Two copper bars of a 54 V busbar stand back to back, and we need the piece that keeps them apart and guides the plugs onto them.

Measure from the live bar's front tip and from the centre plane. Each bar is 44 mm deep and 2100 mm long; the return bar sits 1.5 mm further forward. Their front blades are 2 mm thick, and the finished blade must be 6 mm over both. A pointed nose must stand 10.3 mm ahead, to gather plugs that float sideways. Behind the bars there is room up to 46.3 mm, where the hoods of the end caps reach round the last 3 mm at each end.

Clamping sleeves, 6.9 mm in diameter, pass through 31 mm behind the tip at ±144, ±432, ±720 and ±1008 mm from mid-length. They move with the copper. The inner pair should hold the piece, and the ends have 3 mm to grow. Expect 40 K of warming.

It must be flame retardant (V0). 2,000 a year.

One constant section, 2.1 m long, calls for extrusion, then sawing and drilling. I choose a V0 polycarbonate.

A 2 mm web separates the bars and makes up the 6 mm blade. In front it widens to a 6 mm nose with 45° flanks. The nose's back has two shoulders, one for each bar's tip, 1.5 mm apart. A heel behind the bars leaves the live bar 0.2 mm of play, so this bar locates the piece in depth. A 3 x 3.5 mm void in the nose keeps its side walls at 1.5 mm, nearer to the web's thickness, so that the profile cools more evenly.

Plastic grows more than copper. At the outermost sleeves the difference is 1008 × (65 − 17) × 10⁻⁶ × 40 = 1.9 mm. Holes of 13 mm leave 3 mm there each way, while the inner two are 8 mm and hold the middle. Each end grows 1050 × 65 × 10⁻⁶ × 40 = 2.7 mm, within the 3 mm allowed.

The part in FreeCAD (millimetres):

```python
"""Insulator."""

import FreeCAD as App
import Part
from FreeCAD import Vector


def both(*values):
    return [s * v for v in values for s in (-1, 1)]


def prism(points):
    corners = [Vector(x, y, -BAR_L / 2) for x, y in points]
    return Part.Face(Part.makePolygon(corners + corners[:1])).extrude(Vector(0, 0, BAR_L))


OU = 48
BLADE, BAR_T, NOSE, RETURN_LEAD = 6, 2, 10.3, 1.5
BAR_L = 2100
BAR_D = 44
CORE = BLADE / 2 - BAR_T
HEEL = [(CORE, BAR_D + 0.2), (BLADE / 2, BAR_D + 0.2), (BLADE / 2, BAR_D + 2), (-BLADE / 2, BAR_D + 2), (-BLADE / 2, BAR_D + 0.2), (-CORE, BAR_D + 0.2)]
INSULATOR_SECTION = [(0, -NOSE), (BLADE / 2, BLADE / 2 - NOSE), (BLADE / 2, -RETURN_LEAD), (CORE, -RETURN_LEAD), *HEEL,
                     (-CORE, 0), (-BLADE / 2, 0), (-BLADE / 2, BLADE / 2 - NOSE)]  # the power bar locates it, between nose and heel
NOSE_VOID = [(-1.5, -6.5), (1.5, -6.5), (1.5, -3), (-1.5, -3)]
FIXED_Z, SLIDING_Z = both(3 * OU), both(9 * OU, 15 * OU, 21 * OU)  # bars and insulator grow from the middle stations as they warm
STATION_Y = 31
INSULATOR_HOLES = {8: FIXED_Z, 13: SLIDING_Z}

length = prism(INSULATOR_SECTION).cut(prism(NOSE_VOID))
for d, stations in INSULATOR_HOLES.items():
    length = length.cut([
        Part.makeCylinder(d / 2, BLADE / 2, Vector(0, STATION_Y, z), Vector(side, 0, 0))
        for z in stations
        for side in (-1, 1)
    ])

result = length
Part.show(result)
```
